Job: hold an encoder's circuit board square and central over a magnet on a motor's shaft. Heights are from the motor's rear face; angles are seen from behind.

- Rear face: a 28 mm recess, 1.8 mm deep, true to the shaft. M3 holes on a 54 mm circle at 100°, 210° and 330°.
- Board: 46 mm across, resting at height 16 mm. M2.5 x 6 screws in 2.7 mm holes on a 38 mm circle at 30°, 150° and 280°; the board is 1.6 mm thick.
- The magnet's hub, 18 mm across, turns between heights 1 and 13.5 mm at up to 3,000 rpm.
- The carrier's screws should stay reachable beside the board.
- The cable's shield reaches the frame through one board screw, so the carrier must conduct.
- A cover leaves 67 mm of diameter free. About 100 °C.
- 12,000 a year.

Both the gap to the magnet and its centring depend on this piece, so the surfaces that set them are turned and the rest is left as cast. A380 conducts, stands the heat and needs no coating here.

A pilot 1.5 mm high enters the recess with 0.04 mm of play. From a 3 mm base, 62 mm across, rises a ring wall, 45 mm outside and about 2 mm thick at its rim. Three bosses on it carry the board at 16 mm. The wall is narrow enough for the M3 heads to lie outside it and outside the board.

The 22 mm bore leaves 2 mm round the turning hub. The M2.5 threads are 6.7 mm deep; the screws enter 4.4 mm.

Each hole pattern has one hole 10° off the even spacing, so carrier and board go on one way only. The play round the screws still lets the carrier turn by about 0.85° and the board by 0.6°, so the zero must be stored anew after a service that loosens either.

CAD program (build123d, mm):

```python
"""Encoder carrier."""

from functools import cache
from math import cos, radians, sin, tan
from build123d import *

stock = 0.5
draft_in = 2.5
clear_d = {2.5: 2.9, 3: 3.4, 4: 4.5, 5: 5.5}
pilot_play = 0.04
carrier_d, carrier_base, carrier_h, carrier_circle = 62, 3, 16, 54
carrier_pilot_d, carrier_pilot_h, carrier_bore = 28, 1.5, 22
carrier_wall_d, carrier_wall, carrier_boss_d = 45, 2, 6
carrier_tap_depth, carrier_drill_depth = 6.7, 7.5
odd_hole = 10  # one hole of each pattern is so many degrees off, so that carrier and board fit one way only
board_circle = 38
LOW = (Align.CENTER, Align.CENTER, Align.MIN)
HIGH = (Align.CENTER, Align.CENTER, Align.MAX)


def polar(d, angle):
    return d / 2 * cos(radians(angle)), d / 2 * sin(radians(angle))


def circle_of(d, count, start=0):
    return [polar(d, start + 360 * k / count) for k in range(count)]


def lean(depth, angle=draft_in):
    return abs(depth) * tan(radians(angle))


carrier_holes = [polar(carrier_circle, 90 + odd_hole), *circle_of(carrier_circle, 3, 90)[1:]]
board_holes = [polar(board_circle, 270 + odd_hole), *circle_of(board_circle, 3, 270)[1:]]


def half_section(points):
    """A section to revolve about Z, from corners (r, z) or (r, z, fillet radius)."""
    with BuildSketch() as section:
        with BuildLine():
            Polyline([p[:2] for p in points], close=True)
        make_face()
        for r, z, radius in (p for p in points if len(p) > 2):
            fillet(section.vertices().sort_by_distance((r, z, 0))[0], radius)
    return Plane.XZ * section.sketch


@cache
def carrier_casting():
    """Z runs from the motor's rear face to the board. A web closes the bore for the centre gate."""
    top, wall, pilot = carrier_h + stock, carrier_wall_d / 2, carrier_pilot_d / 2 + stock
    section = [(0, -carrier_pilot_h - stock), (pilot, -carrier_pilot_h - stock), (pilot + lean(carrier_pilot_h, 5), -stock), (carrier_d / 2, -stock),
               (carrier_d / 2 - lean(carrier_base + stock), carrier_base), (wall + lean(top - carrier_base, 1.5), carrier_base, 1), (wall, top), (wall - carrier_wall, top),
               (wall - carrier_wall - lean(top - carrier_base), carrier_base, 1), (carrier_bore / 2 - stock, carrier_base), (carrier_bore / 2 - 2 * stock, 0.5, 1), (0, 0.5)]
    with BuildPart() as casting:
        revolve(half_section(section), Axis.Z)
        with Locations(*[(u, v, carrier_base) for u, v in board_holes]):
            Cone(carrier_boss_d / 2 + lean(top - carrier_base), carrier_boss_d / 2, top - carrier_base, align=LOW)
    return casting.part


bore, pilot = carrier_bore / 2, (carrier_pilot_d - pilot_play) / 2
turned = [(bore, -carrier_pilot_h), (pilot - 0.3, -carrier_pilot_h), (pilot, 0.3 - carrier_pilot_h), (pilot, 0), (carrier_d, 0), (carrier_d, carrier_h), (bore, carrier_h)]
with BuildPart() as carrier:
    add(carrier_casting())
    revolve(half_section(turned), Axis.Z, mode=Mode.INTERSECT)
    with Locations(*carrier_holes):
        Hole(clear_d[3] / 2)
    with Locations(*[(u, v, carrier_h) for u, v in board_holes]):
        Cylinder(2.5 / 2, carrier_tap_depth, align=HIGH, mode=Mode.SUBTRACT)
        Cylinder(2.05 / 2, carrier_drill_depth, align=HIGH, mode=Mode.SUBTRACT)

result = carrier.part
```
